A gripper finger is a thin blade that needs a stiff foot on its swinging root. This part joins the two; each robot has two fingers, ten parts a year.

Datum: the root's flat top, x = 0 above the finger's pivot, x positive toward the object. The top runs from x = -22 to 1 and is 43 mm wide. It is 4 mm thick, with 2.5 mm holes at x = -16 and -11, y = ±8, for screws from below.

The blade is 2.6 mm thick and 34 mm wide. Its outer face starts at x = -22, 0.5 mm above the root, and leans 4 degrees toward the object. It has 2.5 mm holes at y = ±14, 7 and 24.5 mm up along it.

Gripping pushes the blade outward with up to 20 N, 50 mm above the root. Objects may reach down between the fingers, so keep the inner side slim above the foot.

A leaning seat, a thick foot and slim upper walls make an awkward shape to mill but an easy one to print. It is ABS, standing on its foot, so no supports are needed.

The bracket is 34 mm wide, like the blade, and 29 mm high, enough to hold both rows of blade screws. Its back is cut at 4 degrees and set in by the blade's 2.6 mm, so the blade's outer face ends flush with the root's edge.

Above the foot the inner side steps back to x = -12. What remains is a 2.6 mm wall with a 6 mm rib on each side. The ribs hold the blade's screws and, with the wall, carry the bending. Just above the foot that is 20 N x 41 mm = 820 N mm on a section modulus of 116 mm³, about 7 MPa across the layers.

The same load tips the foot about its rear edge and pulls the front screws with about 50 N each. All holes are 1.7 mm pilots for 2.2 mm thread-forming screws: 6.2 mm deep in the foot, 4.7 mm in the ribs.

The part in build123d (millimetres):

```python
"""Finger bracket."""

from build123d import *

CUT = Mode.SUBTRACT
LOW = (Align.CENTER, Align.CENTER, Align.MIN)
PILOT = 1.7  # for 2.2 thread-forming screws
FINGER_BOLTS = [(x, y) for x in (-16, -11) for y in (-8, 8)]
FINGER_BACK, FINGER_LEAN, FINGER_RIB, FINGER_HEIGHT = -22, 4, 6, 29
FINGER_INSIDE = [(-1, 0), (-1, 2), (-6, 3.5), (-9, 7), (-12, 9), (-12, 26), (-15, FINGER_HEIGHT)]
BLADE_T = 2.6
BLADE_HALF = 17
BLADE_BOLTS = [(y, z) for y in (-14, 14) for z in (7, 24.5)]


def block(x0, x1, y0, y1, z0, z1, mode=Mode.ADD):
    with Locations(((x0 + x1) / 2, (y0 + y1) / 2, (z0 + z1) / 2)):
        Box(abs(x1 - x0), abs(y1 - y0), abs(z1 - z0), mode=mode)


def rounds(d, z0, z1, points=((0, 0),), mode=Mode.ADD):
    with Locations(*[(x, y, min(z0, z1)) for x, y in points]):
        Cylinder(d / 2, abs(z1 - z0), align=LOW, mode=mode)


def holes(d, z0, z1, points=((0, 0),)):
    rounds(d, z0, z1, points, CUT)


def shape(points, mode=Mode.ADD):
    turn = sum(a[0] * b[1] - a[1] * b[0] for a, b in zip(points, [*points[1:], points[0]]))
    Polygon(*(points if turn > 0 else points[::-1]), align=None, mode=mode)


BLADE_SEAT = Pos(FINGER_BACK, 0, 0.5) * Rot(0, FINGER_LEAN, 0)  # the blade's back, on the bracket

with BuildPart() as bracket:
    with BuildSketch(Plane.XZ):
        shape([(FINGER_BACK, FINGER_HEIGHT), (FINGER_BACK, 0), *FINGER_INSIDE])
    extrude(amount=BLADE_HALF, both=True)
    with Locations(BLADE_SEAT):
        block(-5, BLADE_T, -2 * BLADE_HALF, 2 * BLADE_HALF, -5, 2 * FINGER_HEIGHT, CUT)
        block(2 * BLADE_T, 20, FINGER_RIB - BLADE_HALF, BLADE_HALF - FINGER_RIB, 8.5, 2 * FINGER_HEIGHT, CUT)  # leaves a rib on each side
        with Locations(*[(BLADE_T, y, z) for y, z in BLADE_BOLTS]):
            Cylinder(PILOT / 2, 2 * 4.7, rotation=(0, 90, 0), mode=CUT)
    holes(PILOT, 0, 6.2, FINGER_BOLTS)

result = bracket.part
```
